Close the right flank of a robotic mower between bumper and drive wheel, so that feet and stones stay away from the blades.

Datum: x outward from the middle, y ahead of the rear axle, z above the ground, in mm.
- Chassis bosses face down at z 114.8, at (170, 279) and (170, 153), for 3.5 mm screws from below.
- The nose shell's lower edge is above, at z 116 from y 163 to 284. Beyond both it rises.
- The bumper ends at y 300 and slides back 6. Hit at one corner, it also swings 1.2 degrees, and its end there moves back 7.1.
- The tyre's front is at y 117, between x 157 and 201. Close the gap ahead of it too.
- An edge-cutter arm passes outward between y 164 and 268, below z 109. Its outer plate starts at x 203. Its 5 mm guard rod passes outward at y 270, with its top at z 45.5.

Load: a boot pushing 50 N inward at the lower edge. Wet grass, sun and kerb scrapes. 30,000 a year.

A kick must flex the skirt without breaking it, and wet grass must not swell it. Glass-filled PP does both, moulded about 2.7 mm thick. The grade must be UV-stabilised, as plain PP turns brittle in the sun.

The panel runs from y 130 to 292, so 2 mm remain when the bumper is pushed straight back, and 0.9 mm when it is hit at this corner. It reaches from z 46, 0.5 mm over the guard rod, to 115, just under the nose shell from y 163 to 284. Ahead of that the shell's edge rises and leaves up to 5 mm. Behind it a slit of up to 11.5 mm stays open below the chassis's edge at z 126.5: too low for a foot, but not for small stones. The panel's top must rise there with the shell's edge, to z 125. A notch 107 mm long and up to z 110 gives the arm 1.2 mm at each end, measured at the panel's outer face, where the draft has narrowed it. What is left are two end pieces joined by a narrow strip, so each end has its own screw tab.

The boot's 50 N at 69 mm below the tabs makes 3.45 N m. Two gussets under each tab, 29 mm deep and 1.6 mm thick at the screw, take it at 3,450 / (2 x 1.6 x 29² / 6) = 8 MPa. The panel's last 13 mm below the gussets bear more: at the front end, 22.5 mm wide, 50 x 13 / (22.5 x 2.7² / 6) = 24 MPa, about a third of the material's strength.

At the rear a flap turns inward to x 132 and shuts the gap ahead of the tyre, 13 mm clear of it. The screw slots are open-ended.

The part in CadQuery (millimetres):

```python
"""Right skirt. The nose points to -y, so what the brief puts at y 130 lies at -130 here. The skirt is drawn on +x and mirrored to the right side, -x."""

import math
import cadquery as cq

SIDES = (-1, 1)
DRAFT = 1
LEAST_DRAFT = 0.6
HOLE = 3.9
SKIRT_FACE = [(192, 46), (198, 73), (195, 109), (188, 115)]
SKIRT_Y, SKIRT_INNER = (-292, -130), 132
SKIRT_SCREWS, SKIRT_TAB = [(170, -279), (170, -153)], 9
FLOOR_Z = 100
ARM_Y = (-268, -164)
ARM_Z = 109


def tan(degrees):
    return math.tan(math.radians(degrees))


TAB, TAB_ROOT = (14, 2.8), 14  # width and thickness at the root; from there to the screw


def tab(at, z, tip):
    """A drafted tab that lies on z and points along -x, and its open slot."""
    (x, y), (width, thick) = at, TAB
    body = (
        cq.Workplane("ZY", origin=(x + TAB_ROOT, y, z + thick / 2))
        .rect(thick, width)
        .extrude(TAB_ROOT + tip, taper=LEAST_DRAFT)
    )
    slot = (
        cq.Workplane("XY", origin=(x, y, z - 1))
        .polyline([
            (HOLE / 2, -HOLE / 2),
            (HOLE / 2, HOLE / 2),
            (-tip - 2, HOLE / 2 + 0.2),
            (-tip - 2, -HOLE / 2 - 0.2),
        ])
        .close()
        .extrude(thick + 2)
        .edges("|Z").edges(">X").fillet(1.7)
    )
    return body, slot


def skirt():
    (front, rear), top = SKIRT_Y, SKIRT_FACE[-1][1]
    low = SKIRT_FACE[0][1]
    edge, under_top = SKIRT_FACE[-1][0], top - TAB[1]
    section = [
        *SKIRT_FACE,
        (edge - 6, top - 0.1),
        (edge - 6, under_top + 0.1),
        (edge - 0.8, under_top),
        *((x - 2.7, z + dz) for (x, z), dz in zip(SKIRT_FACE[2::-1], (-1.2, 0.2, 0.1))),
    ]
    piece = cq.Workplane("XZ", origin=(0, rear, 0)).polyline(section).close().extrude(rear - front)

    # drafted flap across the rear end
    flap_draft = (
        cq.Workplane("ZY", origin=(199, rear - 1.7, 100))
        .rect(200, 3.4)
        .extrude(199 - (SKIRT_INNER - 1), taper=LEAST_DRAFT)
    )
    flap = (
        cq.Workplane("XZ", origin=(0, rear + 1, 0))
        .polyline([
            (SKIRT_INNER, low + 0.8),
            (SKIRT_FACE[0][0] - 1, low),
            *((x - 1, z) for x, z in SKIRT_FACE[1:3]),
            (SKIRT_INNER, FLOOR_Z - 4),
        ])
        .close()
        .extrude(7)
        .edges("|Y").edges("<X").fillet(3)
        .intersect(flap_draft)
    )
    piece = piece.union(flap)

    tabs, slots = zip(*(tab(at, under_top - 0.05, SKIRT_TAB) for at in SKIRT_SCREWS))
    for body in tabs:
        piece = piece.union(body)

    # a pair of drafted gussets under each tab
    tip = SKIRT_SCREWS[0][0] - SKIRT_TAB + 0.5
    gusset = (
        cq.Workplane("XZ")
        .polyline([
            (tip, under_top + 1),
            (tip, under_top - 20),
            (SKIRT_FACE[0][0] + 1, 58),
            *((x - 1.5, z) for x, z in SKIRT_FACE[1:3]),
            (edge + 1, under_top + 1),
        ])
        .close()
        .extrude(400)
    )
    for _, y in SKIRT_SCREWS:
        for k in SIDES:
            rib = (
                cq.Workplane("ZY", origin=(199, y + k * 4.9, 100))
                .rect(200, 1.4 + 2 * (199 - tip) * tan(LEAST_DRAFT))
                .extrude(199 - tip, taper=LEAST_DRAFT)
            )
            piece = piece.union(gusset.intersect(rib))

    for slot in slots:
        piece = piece.cut(slot)

    # notch for the arm
    opening = cq.Sketch().rect(ARM_Y[1] - ARM_Y[0] + 3, ARM_Z + 1).vertices().fillet(2)
    notch = (
        cq.Workplane("YZ", origin=(180, (ARM_Y[0] + ARM_Y[1]) / 2, (ARM_Z + 1) / 2))
        .placeSketch(opening)
        .extrude(30, taper=DRAFT)
    )
    return piece.cut(notch)


result = skirt().mirror("YZ")
```
